- Drives the valve of a tanker coupler from its cross shaft. Datum: the shaft's axis.
- Shaft: 29.74 mm diameter with a flat 14 mm from the axis, and a 6 mm cross hole 64 degrees from the flat's normal. The crank must slide on from the end and then be fixed.
- Clevis pin: 14 mm, 26.5 mm from the axis, 4 degrees from the flat's normal on the side away from the cross hole. It turns under load.
- Links run on both sides, 15.2 mm apart.
- With the valve shut, the clevis pin is pressed toward the shaft with 20 kN; 29 kN in a pressure kick.
- Handle torque: 34 Nm.
- It works in solvents, without grease.
- 1,500 a year.

The space between the links sets the width: 15 mm. The load presses the pin's eye toward the shaft, so the metal between them is squeezed, not stretched, and 4.4 mm is enough there.

The outline is two rounds, 21 and 13 mm in radius, joined by straights. It is investment cast in 316, which stands the solvents, with stock in the holes. The bore is then broached to the shaft's section, round with a flat, so the flat carries torque and the cross pin mainly keeps the crank in place. The 42 mm hub takes a 40 mm spring pin below its surface.

The clevis pin can't be greased, so the eye is bored to 16 mm for a bought PTFE-lined bush. At 20 kN the bush sees 19,800 / (14 × 15) = 94 MPa, against a rating of 140.

The model, in FreeCAD:

```python
"""Crank."""

import math
import FreeCAD as App
import Part
from FreeCAD import Vector

PIN_D = 6
PIN_L = 40
MIDDLE_D = 29.8
FIT = 0.06
FLAT_AT = 14
THROW = 26.5
LINK_L = 82
OVER = 6
CRANK_W = 15
CRANK_HUB_R, CRANK_EYE_R, CRANK_PIN_ANGLE, BUSH_D = 21, 13, 64, 16
CRANK_X = -THROW * math.sin(math.radians(OVER))
LINK_LEAN = math.degrees(math.asin(-CRANK_X / LINK_L))


def polar(angle, r=1):
    return r * math.cos(math.radians(angle)), r * math.sin(math.radians(angle))


def keyed_bore(d, flat):
    """The shaft's section under the crank: round, with a flat toward +x."""
    half = math.sqrt((d / 2) ** 2 - flat**2)
    top, bottom = Vector(flat, half, 0), Vector(flat, -half, 0)
    arc = Part.Arc(top, Vector(-d / 2, 0, 0), bottom)
    flat_side = Part.LineSegment(bottom, top)
    return Part.Face(Part.Wire([arc.toShape(), flat_side.toShape()]))


CRANK_EYE = polar(LINK_LEAN - OVER, THROW)


def crank_casting():
    # Drawn with the eye on +x, then turned to its place
    touch = math.degrees(math.acos((CRANK_HUB_R - CRANK_EYE_R) / THROW))
    hub_x, hub_y = polar(touch, CRANK_HUB_R)
    eye_x, eye_y = polar(touch, CRANK_EYE_R)
    z = -CRANK_W / 2
    hub_low, hub_high = Vector(hub_x, -hub_y, z), Vector(hub_x, hub_y, z)
    eye_low, eye_high = Vector(THROW + eye_x, -eye_y, z), Vector(THROW + eye_x, eye_y, z)
    outline = [
        Part.LineSegment(hub_low, eye_low),
        Part.Arc(eye_low, Vector(THROW + CRANK_EYE_R, 0, z), eye_high),
        Part.LineSegment(eye_high, hub_high),
        Part.Arc(hub_high, Vector(-CRANK_HUB_R, 0, z), hub_low),
    ]
    face = Part.Face(Part.Wire([curve.toShape() for curve in outline]))
    casting = face.extrude(Vector(0, 0, CRANK_W))
    return casting.rotated(Vector(0, 0, 0), Vector(0, 0, 1), LINK_LEAN - OVER)


bore = (
    keyed_bore(MIDDLE_D, FLAT_AT + FIT / 2)
    .translated(Vector(0, 0, -CRANK_W))
    .extrude(Vector(0, 0, 2 * CRANK_W))
)
eye = Part.makeCylinder(BUSH_D / 2, 2 * CRANK_W, Vector(*CRANK_EYE, -CRANK_W))
pin = Part.makeCylinder(
    PIN_D / 2,
    2 * PIN_L,
    Vector(*polar(CRANK_PIN_ANGLE, -PIN_L), 0),
    Vector(*polar(CRANK_PIN_ANGLE), 0),
)

result = crank_casting().cut(bore).cut(eye).cut(pin)
Part.show(result)
```
